This cover closes the gear case at each track of a model crawler. Datum: the upper shaft's axis; u runs outward from the kingpin.

- Case: joint at u = 15.5; outline round circles of 20 mm (upper shaft) and 27 mm (lower shaft, 14.8 below); wall 2.2, with a rebate 1.1 wide and 1.7 deep inside.
- Screws, 2.2 mm: (±7.8, 7.2), (±13.9, −11), (±11.5, −23.2).
- Bearings: upper 5x10x4 from u = 19.5; lower 5x16x5 from u = 24.
- Gears reach u = 19.2, and a 9.4 mm hub the lower bearing. Its shaft passes out, and turns a wheel hub: a 6.6 mm collar from u = 29, then a hexagon 12 mm across flats from u = 32.
- A 2 mm torque arm lies at u = 22 under the screw heads. Its window surrounds circles of 13.7 and 20.5 mm on the shafts, and brings 3.5 N m.
- Landing: 108 N on the track at u = 55; the lower shaft's inner bearing is centred at u = 9.
- Mud, water; 8,000 a year.

The lower bearing decides the shape. With the stub's inner bearing centred at u = 9, a landing puts 108 x 46 / 17.5 = 284 N on it. Level with the upper bearing it would take nearly 400 N. So a 20 mm boss carries it outward to u = 30.6, with about 2 mm of wall round the seat.

Glass-filled nylon, injection moulded, holds these seats without machining. Both bearings enter from inside against shoulders, so all bores open toward one half of the tool.

A 1.5 mm tongue drops into the case's rebate. It centres the bearings on their shafts and makes a long path for mud. It is no true seal, so the case is packed with grease. The upper shaft's end is closed off entirely. The lower shaft, though, leaves through an open 13 mm bore, where mud and water reach the bearing, and metal shields don't keep water out. So that bearing is a 625-2RS, whose rubber seals rub on its inner ring. They cost a little drag, but the size is that of a shielded 625, and so is the seat.

Outside, a raised boss follows the two shaft circles and fills the torque arm's window. Being longer than it is wide, it takes the 3.5 N m by its shape, which spares the six screws.

The part in CadQuery (millimetres):

```python
"""Portal cover."""

import math
import cadquery as cq

DRAFT = 1
CLEAR_2 = 2.4
SIDES = (-1, 1)
MR105 = (5, 10, 4)
B625 = (5, 16, 5)  # 625-2RS: rubber seals, as mud and water reach it through the open bore
SEAT_PLAY = 0.04
LEAD_IN = 0.4
LIP, LIP_HIGH, LIP_DRAFT = 1.1, 1.5, 6  # the lap joint that centres the halves of a gear case and makes a long path for mud
GEAR_MODULE = 0.8
PORTAL_TEETH = (12, 25)
PORTAL_DROP = GEAR_MODULE * sum(PORTAL_TEETH) / 2
PORTAL_BEARINGS_U = (7, 19.5)
PORTAL_SPLIT_U = 15.5
PORTAL_FACE_U = 22
PORTAL_SCREWS = [(s * x, y) for s in SIDES for x, y in ((7.8, 7.2), (13.9, -11), (11.5, -23.2))]
HUB_BEARING_U, HUB_BOSS_D = 24, 20.4  # the stub's outer bearing stands out toward the track

STUB = (0, -PORTAL_DROP)


def level(z):
    """The plane of (x, y) at z."""
    return cq.Workplane("XY", origin=(0, 0, z))


def hull(z, d, stub_d):
    """The band round a circle d at the origin and a circle stub_d at the stub, drawn at z."""
    r, stub_r = d / 2, stub_d / 2
    up = (stub_r - r) / PORTAL_DROP
    out = math.sqrt(1 - up**2)
    return (
        level(z)
        .moveTo(r * out, r * up)
        .threePointArc((0, r), (-r * out, r * up))
        .lineTo(-stub_r * out, STUB[1] + stub_r * up)
        .threePointArc((0, STUB[1] - stub_r), (stub_r * out, STUB[1] + stub_r * up))
        .close()
    )


def portal_outline(wall=0.0):
    return hull(PORTAL_SPLIT_U, 20 - 2 * wall, 27 - 2 * wall)


def portal_room(by):
    return portal_outline(2.2 - by)


outer, hub_end, r = PORTAL_BEARINGS_U[1], HUB_BEARING_U + B625[2], (B625[1] + SEAT_PLAY) / 2

# The lip that stands beyond the case's parting
lap_tongue = (
    portal_room(LIP - SEAT_PLAY / 2)
    .extrude(LIP_HIGH, taper=LIP_DRAFT)
    .cut(portal_room(0).extrude(LIP_HIGH, taper=-DRAFT))
    .mirror("XY", (0, 0, PORTAL_SPLIT_U))
)

# A bearing's seat, from its shoulder to a chamfered mouth
seat_r, shoulder = (MR105[1] + SEAT_PLAY) / 2, outer + MR105[2]
bearing_seat = (
    cq.Workplane("XZ")
    .polyline([(0, shoulder), (seat_r, shoulder), (seat_r, outer + LEAD_IN), (seat_r + LEAD_IN, outer), (0, outer)])
    .close()
    .revolve(360, (0, 0), (0, 1))
)

hub_bore = (
    cq.Workplane("XZ", origin=(*STUB, 0))
    .polyline([(0, outer), (r + 0.3, outer), (r, HUB_BEARING_U), (r, hub_end), (6.5, hub_end), (6.4, hub_end + 2), (0, hub_end + 2)])
    .close()
    .revolve(360, (0, 0), (0, 1))
)

cover = (
    portal_outline()
    .extrude(PORTAL_FACE_U - PORTAL_SPLIT_U, taper=DRAFT)
    .union(hull(PORTAL_FACE_U, 13.6, HUB_BOSS_D).extrude(3.4, taper=DRAFT))
    .union(
        level(PORTAL_FACE_U + 3)
        .center(*STUB)
        .circle((HUB_BOSS_D - 0.4) / 2)
        .extrude(hub_end + 1.6 - PORTAL_FACE_U - 3, taper=DRAFT)
    )
    .union(
        level(PORTAL_SPLIT_U)
        .pushPoints(PORTAL_SCREWS)
        .circle(4.8 / 2)
        .extrude(PORTAL_FACE_U - PORTAL_SPLIT_U, taper=DRAFT)
    )
    .cut(portal_room(0).extrude(outer - PORTAL_SPLIT_U, taper=DRAFT))
    .union(lap_tongue)
    .cut(bearing_seat)
    .cut(level(outer).circle(8 / 2).extrude(MR105[2] + 0.4))
    .cut(hub_bore)
    .cut(level(PORTAL_SPLIT_U).pushPoints(PORTAL_SCREWS).circle(CLEAR_2 / 2).extrude(8))
)

result = cover
```
